A gate shaft, 9.51 across, swings some 10 degrees each way in this bearing, which also locates the whole actuator on its machine. Take the floor of its pocket as datum. The pocket is 22.25 across and 10.45 deep, and the bearing stands 1.5 above it as a 22.2 pilot. Side load and gear forces together put up to 2,080 N on the bearing. If the shaft is pulled outward, a pinion hub 16 across rubs on the underside.

A flat-point #8-32 set screw, 6.35 long, holds the bearing against turning and lifting. It enters square to the shaft from a face 14.25 in front of the shaft axis, 6.5 to the left of it and 6.05 above the floor. The place is dry and dusty, and nobody will oil it. We need 3,000 a year.

Nobody will oil it, so the bearing must carry its own oil: pressed and sintered steel, sized in a die and filled under vacuum. A plain sleeve suits that press well.

It is 11.95 long, which fills the pocket and makes the pilot in one piece. Its 9.55 bore leaves 0.04 for the shaft. Between the chamfers the load is 2,080 / (9.51 × 11.15) = 20 MPa, fair for a slow swing.

The set screw gets a milled notch, 4.4 wide, with a flat floor 7 in front of the shaft axis. The screw then ends 0.9 below the outer face. The notch is closed above and below, with 3.85 of metal under it, so the bush can't lift past the screw. Its flat floor stops the bush from turning one way, and its closed, rounded end the other. Oil filling comes last, after all cutting.

CAD program (build123d, mm):

```python
"""Front bush."""

from build123d import *

LEAD_IN = 0.3
PLAY = 0.04  # clearance of the shaft in the bush, and of the bush in its pocket
BLOCK_Z = 34.8
TUBE_Z = BLOCK_Z / 2
SET_SCREW_X, SET_SCREW_Z = -6.5, 30.4
PINION_W = 9.5
HUB_L = 2
PINION_L = PINION_W + HUB_L
PINION_Z = TUBE_Z - PINION_W / 2
SHAFT_BORE = 9.55
PILOT_BORE, PILOT_H, PILOT_CHAMFER = 22.25, 1.5, 0.5
PILOT_D = PILOT_BORE - PLAY  # 7/8 inch pilot
END_FLOAT = 0.2
FRONT_BUSH_Z = PINION_Z + PINION_L + END_FLOAT
FRONT_BUSH_L = BLOCK_Z + PILOT_H - FRONT_BUSH_Z
NOTCH_W, NOTCH_Y = 4.4, -7  # the set screw turns the bush until the notch's closed end meets it
BASE = (Align.CENTER, Align.CENTER, Align.MIN)


def sleeve(outer, bore, length, top_chamfer=LEAD_IN):
    """A bush with its four edges chamfered."""
    with BuildPart(mode=Mode.PRIVATE) as bush:
        Cylinder(outer / 2, length, align=BASE)
        Hole(bore / 2)
        chamfer(bush.edges().group_by(Axis.Z)[0], LEAD_IN)
        chamfer(bush.edges().group_by(Axis.Z)[-1], top_chamfer)
    return bush.part


with BuildPart() as bush:
    add(sleeve(PILOT_D, SHAFT_BORE, FRONT_BUSH_L, PILOT_CHAMFER))
    with BuildSketch(Plane((SET_SCREW_X, NOTCH_Y, SET_SCREW_Z - FRONT_BUSH_Z), x_dir=(1, 0, 0), z_dir=(0, -1, 0))):
        Circle(NOTCH_W / 2)
        Rectangle(PILOT_D, NOTCH_W, align=(Align.MAX, Align.CENTER))
    extrude(amount=PILOT_D, mode=Mode.SUBTRACT)

result = bush.part
```
